- A hand-pulled pin that locates the turning head of a sprue picker in either of two positions, 90° apart.
- Datum: the top face of the fixed flange. It has two blind holes, 10.2 mm wide and 4 mm deep, 57 mm from the swivel axis.
- Directly above, the turning part has a 10.2 mm hole from 0.5 to 8.5 mm.
- A housing above guides the pin in a 6.2 mm hole. Its lower end, at 9.2 mm, must stop the pin after 5 mm of lift; its top is at 31.7 mm.
- A spring, 8 mm outside and 21 mm long with the pin down, presses it home; its upper seat is at 25.2 mm, at the end of a 9 mm bore that is open at the housing's lower end.
- A split ring of 1.5 mm wire is the handle.
- Load: someone leans on the unclamped head with 50 N m.
- 300 a year.

50 N m at 57 mm is about 880 N across the pin. A 10 mm body sees 11 MPa of shear, so C45 bar, turned and blackened, is ample.

The body is 8.2 mm long: 4 mm in the blind hole and the rest up into the turning part, so that the load crosses the joint on the full diameter. A 1 mm chamfer helps it to find the hole.

There the pin steps down to a 6 mm stem. The step does two jobs: the spring sits on it, and after 5 mm of lift it meets the housing. By then the tip is 1 mm clear of the fixed flange.

The stem ends 42 mm from the tip. A 2.2 mm cross hole at 39 mm has its lower edge 2.2 mm above the housing with the pin down, so the 1.5 mm ring can lie over on the housing without holding the pin up.

The part in build123d (millimetres):

```python
"""Index pin. Z runs up from its tip, which is 4 mm below the fixed flange's top face with the pin down."""

from build123d import *

PX = (1, 0, 0)
PY = (0, 1, 0)
PZ = (0, 0, 1)
CUT = Mode.SUBTRACT
LEAD = 0.5
INDEX_EYE = 39
INDEX_BOLT = 8.2
INDEX_PIN_STEPS = [(10, 0, INDEX_BOLT, 1, 0), (6, INDEX_BOLT, 42, 0, LEAD)]


def at(point, way=PZ, x=None):
    """A place whose Z points along way."""
    return Plane(origin=point, x_dir=x or (PY if way[0] else PX), z_dir=way).location


def outline(points, plane=Plane.XY, radius=0):
    turning = sum(a[0] * b[1] - a[1] * b[0] for a, b in zip(points, [*points[1:], points[0]]))
    with BuildSketch(plane) as sketch:
        Polygon(*(points if turning > 0 else points[::-1]), align=None)
        if radius:
            fillet(sketch.vertices(), radius)
    return sketch.sketch


def half_section(points):
    """The sketch that a round piece is revolved from: (diameter, z) at each corner."""
    return outline([(d / 2, z) for d, z in points], Plane.XZ)


def step_corners(steps):
    """(diameter, z) along a shaft of steps (diameter, from, to, chamfer at from, chamfer at to)."""
    points = []
    for d, z0, z1, *leads in steps:
        first, last = leads or (0, 0)
        points += [(d - 2 * first, z0), (d, z0 + first), (d, z1 - last), (d - 2 * last, z1)]
    return list(dict.fromkeys(points))


def stepped(steps, bore=0):
    return half_section([(bore, steps[0][1]), *step_corners(steps), (bore, steps[-1][2])])


def sink(section, way, points):
    with Locations(*[at(p, way) for p in points]):
        add(Solid.revolve(half_section(list(dict.fromkeys(section))).face(), 360, Axis.Z), mode=CUT)


def hole(d, depth, way, *points, lead=0):
    """Flat-bottomed or through holes in a face that looks along way."""
    sink([(0, 0), (d + 2 * lead, 0), (d, -lead), (d, -depth), (0, -depth)], way, points)


with BuildPart() as pin:
    revolve(stepped(INDEX_PIN_STEPS))
    hole(2.2, 6, PX, (3, 0, INDEX_EYE))

result = pin.part
```
